- Drives both fingers of a robot's gripper from a motor behind the wrist. The grip must hold without current.
- Datum: the wrist's centre, y outward along the shaft.
- Motor shaft: 3.98 mm with a flat, ending at y = -7. The motor's mount ends at y = -17. Torque is 0.65 N m rated and 1 N m at peak.
- It passes through a fixed tube of 8.3 mm bore, y = -8 to 39. An 8 mm bush there has its flange face at y = 40.1, with a 0.5 mm shim on it.
- Two bronze wheels, 42 teeth, module 0.8, stand at x = ±22, y = 60, on opposite sides.
- Thrust bearing 4 x 10 x 4 mm at y = 68 to 72, then a 4 mm bush to y = 78, where the housing ends.
- Gripping pushes the shaft outward with up to 710 N; opening pulls it back lightly.
- 100 a year.

Holding without current asks for a worm with a small lead angle. One start of module 0.8 on a 12 mm outside diameter gives 4.4°. It can't be driven back once friction exceeds tan 4.4° = 0.08.

The worm is cut in one piece with its shaft, turned from C45. Its thread is induction hardened, because it slides on bronze under load, and the journals are ground.

The two wheels press from opposite sides, so their side forces cancel and thrust remains. A shoulder at y = 68 passes the 710 N to the ball bearing. The lighter pull when opening goes through a 12 mm collar at y = 40.65 to the shim.

The inner part is 7.96 mm, to pass the tube. Its end has a 4 mm socket, 11 mm deep, for the motor's shaft. An M3 set screw through the 2 mm wall locks it on the flat. The worm is 14 mm long, centred on the wheels, and the outer end is a 3.96 mm journal.

The part in build123d (millimetres):

```python
"""Worm shaft. It stands along Z: z here is the brief's y, from the wrist's centre."""

import math
from build123d import *

RUN = 0.04
END_PLAY = 0.1
EDGE = 0.5  # lead-in chamfer
SHIM = 0.5  # DIN 988 shims are drawn at this thickness, and chosen from 0.1 to 1 to leave the end play
ROLL_HEAD_Y = 35
ROLL_HEAD = (21, 4)
GRIP_MOTOR_Y = -19
BRACKET_T = 2
BODY_Y = 38
BODY_H = 40
PIVOT_Y = 60
PIN_D = 4
WORM_MODULE = 0.8
WORM_D = 12
WORM_L = 14
WORM_SHAFT = 8
WORM_HELIX = 4.4
WORM_LEAD = math.pi * WORM_MODULE / math.cos(math.radians(WORM_HELIX))
THRUST_Y = 68


def figure(plane, corners):
    """A sketch through corners (x, y) or (x, y, radius)."""
    with BuildSketch(plane) as sketch:
        Polygon(*[c[:2] for c in corners], align=None)
        for x, y, radius in (c for c in corners if len(c) > 2 and c[2]):
            fillet(sketch.vertices().sort_by_distance((x, y, 0))[0], radius)
    return sketch.sketch


def rounds(plane, points, d, height, mode=Mode.ADD):
    with BuildSketch(plane) as sketch:
        with Locations(*points):
            Circle(d / 2)
    extrude(sketch.sketch, abs(height), dir=plane.z_dir * math.copysign(1, height), mode=mode)


def holes(plane, points, d, depth):
    """Holes along the plane's normal; a negative depth goes against it."""
    rounds(plane, points, d, depth, Mode.SUBTRACT)


def spun(outline, mode=Mode.ADD):
    """Revolves an outline of (radius, z) about Z."""
    revolve(figure(Plane.XZ, outline), Axis.Z, mode=mode)


def stepped(steps, bore=0, edge=EDGE, mode=Mode.ADD):
    """Revolves steps (diameter, z from, z to) round a bore, with a chamfer at each end."""
    outline = [p for d, z0, z1 in steps for p in ((d / 2, z0), (d / 2, z1))]
    (r0, z0), (r1, z1), r = outline[0], outline[-1], bore / 2
    inside = [(r + edge, z1), (r, z1 - edge), (r, z0 + edge), (r + edge, z0)] if bore else [(0, z1), (0, z0)]
    spun([(r0 - edge, z0), (r0, z0 + edge), *outline[1:-1], (r1, z1 - edge), (r1 - edge, z1), *inside], mode)


def side_hole(d, z, reach):
    """A radial hole along +X."""
    holes(Plane.YZ, [(0, z)], d, reach)


ROLL_END = ROLL_HEAD_Y + END_PLAY + ROLL_HEAD[1]
BODY_END = BODY_Y + BODY_H
WORM_TOP, WORM_COLLAR, WORM_SCREW_Y = GRIP_MOTOR_Y + BRACKET_T + 0.5, ROLL_END + 1 + SHIM + END_PLAY / 2, -12.7
WORM_DEPTH, WORM_ROOT_GAP = 2.25 * WORM_MODULE, 0.62

start, foot = PIVOT_Y - WORM_L / 2, THRUST_Y
root, over = WORM_D / 2 - WORM_DEPTH, WORM_D / 2 + 0.1
wide = WORM_ROOT_GAP / 2 + (over - root) * math.tan(math.radians(20))
with BuildPart() as turn:
    with BuildLine() as path:
        Helix(WORM_LEAD, WORM_LEAD, WORM_D / 2)
    sweep(figure(Plane.XZ, [(root, -WORM_ROOT_GAP / 2), (over, -wide), (over, wide), (root, WORM_ROOT_GAP / 2)]), path.line, is_frenet=True)
with BuildPart() as shaft:
    stepped([(WORM_SHAFT - RUN, WORM_TOP, WORM_COLLAR), (WORM_D, WORM_COLLAR, WORM_COLLAR + 3), (WORM_SHAFT, WORM_COLLAR + 3, start), (WORM_D, start, start + WORM_L),
             (WORM_SHAFT, start + WORM_L, foot), (PIN_D - RUN, foot, BODY_END)], edge=0.3)
    spun([(over, start + WORM_L), (root, start + WORM_L), (over, start + WORM_L - over + root)], Mode.SUBTRACT)
    for k in range(-4, 4):
        with Locations((0, 0, PIVOT_Y + k * WORM_LEAD)):
            add(turn.part, mode=Mode.SUBTRACT)
    spun([(0, WORM_TOP), (2.4, WORM_TOP), (2, WORM_TOP + 0.7), (2, WORM_TOP + 11), (0, WORM_TOP + 11)], Mode.SUBTRACT)
    side_hole(3, WORM_SCREW_Y, WORM_SHAFT)

result = shaft.part
```
